Carrier for battery and electronics in a solar cleaning robot, 400 a year. Positions (x across, y along) from the beam's middle, heights from the rails' undersides, mm.
- It hangs under two 30 wide rails at x ±126: M6 slot nuts, Ø5 pins at y 0. Body walls at x ±183.8.
- Battery 150 x 290, 5 kg, y −433 to −143; stop it at y −433 against 150 N. A rubber edge trim, 3.6 thick over all, is clipped on the stop's upper edge and bears on the battery.
- M4 fixings: (±92, −330/−205), (±40, −127), (±81, 42/182), (−67, −118/−26), (4/100, 333), (−96/−24, 333), (−94.5, −370); from below (±98, −420/−388). Valve (−158, −182/−158).
- Control box 150 x 200 at y 112.
- Openings: Ø10 (±158, −30), Ø16 (162, −75), Ø14 (−88, 265).
- Upright face at y 402: M5 lid-stay pin at x 30, height 65; Ø30 grommet at x 62, height 27.
- Low mass.

One sheet of 1.2 mm 5052, laser-cut and bent up on all sides, gives floor, rims and both upright faces. It is 364 wide, 1.8 mm clear of the body on each side, and its rims rise 13 mm.

The end walls are 216 wide and so stand between the rails, which are 222 apart. The lower wall, 25 high, stops the battery: 150 N at its top edge gives 150 × 25 / 51.8 = 72 MPa at the bend. The upper wall is 77 high for the stay pin and the grommet.

Sheet this thin holds under two turns of an M4 thread, so the M4 fixings get 5.4 mm holes for clinch nuts. The valve's two are plain 4.5 mm holes.

Three windows of 120 x 115 save mass. Battery and control box lie over them and shut them. Eight M6 screws hang the tray on the rails.

The model, in CadQuery:

```python
"""Tray. Heights count from a level 155 below the rails' undersides, which lie at RAIL_H."""

import cadquery as cq

MODULE_Y = -30
CLEAR = {2.5: 2.7, 3: 3.4, 4: 4.5, 5: 5.5, 6: 6.6, 8: 9}
CLINCH = {2.5: (4.2, 6.3, 1.5), 4: (5.4, 7.9, 2), 5: (6.4, 8.7, 2)}  # hole, body, height
RAIL_X = 126
RAIL_H = 155
UPPER_Y, LOWER_Y = 602, -657
PLATE_T = 10
FRAME_PINS = (UPPER_Y + PLATE_T / 2, LOWER_Y - PLATE_T / 2, 0)
PIN_D = 5
SHEET = 1.2
HATCH_R = 8
TRIM = (3.6, 7)
LID_L = 904
LID_FRAME = 20
LID_Y = MODULE_Y
STAY_PIN = (30, 220)
STAY_Y = LID_Y + LID_L / 2 - LID_FRAME
SWITCH_Y = -404
HANGER_X = 98
HANGER_HOLES = 16
VALVE_Y = -170
VALVE_HOLES = (-12, 12)
FITTING_D = 14
NOZZLE_X = 158
NOZZLE_THREAD = 10
TRAY_W, TRAY_Y, TRAY_RIM, TRAY_WALL_W, TRAY_WALL_H = 364, (-435, STAY_Y + SHEET), 168, 216, (180, 232)
TRAY_SCREWS, TRAY_PIN_PLAY = (-320, -110, 125, 360), 0.3
GROMMET_AT = (62, 182)
GROMMET_D = 30
BATTERY = (150, 290, 74)
BATTERY_PLAY = 0.3
BATTERY_Y = TRAY_Y[0] + (SHEET + TRIM[0] + BATTERY[1]) / 2  # the pack is shut in between the trim on the tray's end wall and its stop
BATTERY_END = BATTERY_Y + BATTERY[1] / 2
STOP_Y = BATTERY_END + BATTERY_PLAY
STOP_HOLE = (40, 15)
STRAP_Y = (-330, -205)
STRAP_SCREW = 92
CHARGER = (80, 56, 28)
CHARGER_AT = (-67, -72)
P_CLIP_SCREW = 10.5
P_CLIP_AT = (-84, -370)
DRIVER, DRIVER_AT = (84, 76, 34), (52, 333)
MODEM, MODEM_AT = (60, 76, 24), (-60, 333)
ANTENNA_AT = (-88, 265)
EAR = 12
BOX = (150, 200, 54)
BOX_Y = 112
BOX_EARS = 70
SOCKET_AT, SOCKET_D = (162, -75), 16
TRAY_WINDOWS, TRAY_WINDOW = (BATTERY_Y - 70, BATTERY_Y + 70, BOX_Y), (120, 115)  # shut by the battery and the box
SIDES = (1, -1)


def both_sides(x, h):
    return [(x, h), (-x, h)] if x else [(0, h)]


HANGER_SCREWS = [(side * HANGER_X, SWITCH_Y + y) for side in SIDES for y in (-HANGER_HOLES, HANGER_HOLES)]
STRAP_SCREWS = [(side * STRAP_SCREW, y) for y in STRAP_Y for side in SIDES]
BOX_SCREWS = [(side * (BOX[0] + EAR) / 2, BOX_Y + end * BOX_EARS) for side in SIDES for end in SIDES]
UNIT_SCREWS = [(CHARGER_AT[0], CHARGER_AT[1] + side * (CHARGER[0] + EAR) / 2) for side in SIDES]
UNIT_SCREWS += [(x + side * (size[0] + EAR) / 2, y) for size, (x, y) in ((DRIVER, DRIVER_AT), (MODEM, MODEM_AT)) for side in SIDES]
STOP_SCREWS = both_sides(STOP_HOLE[0], STOP_Y + STOP_HOLE[1])
CLIP_SCREW = (P_CLIP_AT[0] - P_CLIP_SCREW, P_CLIP_AT[1])
TRAY_TOP_SCREWS = STRAP_SCREWS + BOX_SCREWS + UNIT_SCREWS + STOP_SCREWS + [CLIP_SCREW]
VALVE_SCREWS = [(-NOZZLE_X, VALVE_Y + y) for y in VALVE_HOLES]


def bent_section(workplane, ends, heights, thickness):
    """Floor sheet with a wall up at each end, bent with an inside radius of one thickness."""
    (start, end), (start_h, end_h) = ends, heights
    under, bend = RAIL_H - thickness, 2 * thickness
    return (
        workplane.moveTo(start, start_h)
        .lineTo(start, under + bend)
        .tangentArcPoint((bend, -bend))
        .lineTo(end - bend, under)
        .tangentArcPoint((bend, bend))
        .lineTo(end, end_h)
        .lineTo(end - thickness, end_h)
        .lineTo(end - thickness, under + bend)
        .tangentArcPoint((-thickness, -thickness))
        .lineTo(start + bend, RAIL_H)
        .tangentArcPoint((-thickness, thickness))
        .lineTo(start + thickness, start_h)
        .close()
    )


trough = bent_section(
    cq.Workplane("XZ", origin=(0, TRAY_Y[0] + 4 * SHEET, 0)), (-TRAY_W / 2, TRAY_W / 2), (TRAY_RIM, TRAY_RIM), SHEET
).extrude(-(TRAY_Y[1] - TRAY_Y[0] - 8 * SHEET))
walls = bent_section(cq.Workplane("YZ"), TRAY_Y, TRAY_WALL_H, SHEET).extrude(TRAY_WALL_W / 2, both=True)

windows = (
    cq.Workplane("XY", origin=(0, 0, RAIL_H - SHEET))
    .pushPoints([(0, y) for y in TRAY_WINDOWS])
    .box(*TRAY_WINDOW, SHEET, centered=(True, True, False))
    .edges("|Z")
    .fillet(HATCH_R)
)

tray = (
    trough.union(walls)
    .copyWorkplane(cq.Workplane("XY", origin=(0, 0, RAIL_H)))
    .pushPoints([(way * RAIL_X, y) for way in SIDES for y in TRAY_SCREWS])
    .hole(CLEAR[6], SHEET)
    .pushPoints(HANGER_SCREWS + TRAY_TOP_SCREWS)
    .hole(CLINCH[4][0], SHEET)
    .pushPoints(both_sides(RAIL_X, FRAME_PINS[2]))
    .hole(PIN_D + TRAY_PIN_PLAY, SHEET)
    .pushPoints(VALVE_SCREWS)
    .hole(CLEAR[4], SHEET)
    .pushPoints([(way * NOZZLE_X, LID_Y) for way in SIDES])
    .hole(NOZZLE_THREAD + 0.2, SHEET)
    .pushPoints([SOCKET_AT])
    .hole(SOCKET_D + 0.2, SHEET)
    .pushPoints([ANTENNA_AT])
    .hole(FITTING_D + 0.4, SHEET)
    .cut(windows)
    .copyWorkplane(cq.Workplane("XZ", origin=(0, STAY_Y, 0)))
    .pushPoints([GROMMET_AT])
    .hole(GROMMET_D, SHEET)
    .pushPoints([STAY_PIN])
    .hole(CLINCH[5][0], SHEET)
)

result = tray
```
